Design the cover for the swaged sleeve at the lower end of a balancer's 4.8 mm wire rope, which also gives the rubber buffer above it a flat seat. The sleeve is a copper oval of 14.7 x 9.6 mm and 18 mm long; its centre lies 2.5 mm off the axis of the hanging rope, its upper end carries the cover, and a rope thimble begins 6.8 mm below its lower end. The buffer, 32 mm across at its foot, pushes down with up to 216 N when the rope is fully in, and because the cover hangs over packed goods in damp air and is wiped down, it must not rust; yearly need 4,000.

A cup with its closed end up does both jobs: the lid takes the buffer, and the skirt hides the sleeve. It is round throughout, so I chose to turn it from 304 stainless bar, which does not rust, and polish it. 6061 aluminium would be easier to turn, but it fails here: bare aluminium lying on the copper sleeve corrodes wherever damp gets between them, and its white powder can fall on the goods. Stainless steel lies much closer to copper in the galvanic series, and the pair lasts in damp air. The cover weighs 46 g, 30 g more than in aluminium, which the balancer does not notice.

The bore follows from the sleeve's offset. Its far side reaches 2.5 + 7.35 = 9.9 mm from the rope's axis, so a 20 mm bore just clears it. With a 3 mm wall the outside is 26 mm.

The lid is 2 mm thick and lies directly on the sleeve's end, so the buffer's push goes into the sleeve. 216 N on roughly 80 mm² of sleeve is under 3 N/mm². The hole in the lid is 5.5 mm, 0.35 mm clear of the rope all round.

At 24 mm overall the skirt ends 4 mm below the sleeve, covering its lower edge and stopping short of the thimble. Both outer edges have a 0.4 mm chamfer.

The part in FreeCAD (millimetres):

```python
"""Collar, turned from 304 stainless bar and polished."""

import FreeCAD as App
import Part
from FreeCAD import Vector

COLLAR_D = 26
COLLAR_L = 24
ROPE_HOLE = 5.5
COLLAR_BORE = 20
COLLAR_TOP = 2
EDGE = 0.4

# a cylinder with both ends chamfered
collar = Part.makeCylinder(COLLAR_D / 2, COLLAR_L)
collar = collar.makeChamfer(EDGE, [e for e in collar.Edges if isinstance(e.Curve, Part.Circle)])

collar = collar.cut(Part.makeCylinder(COLLAR_BORE / 2, COLLAR_L - COLLAR_TOP))
collar = collar.cut(Part.makeCylinder(ROPE_HOLE / 2, COLLAR_L + 2, Vector(0, 0, -1)))

result = collar
Part.show(result)
```
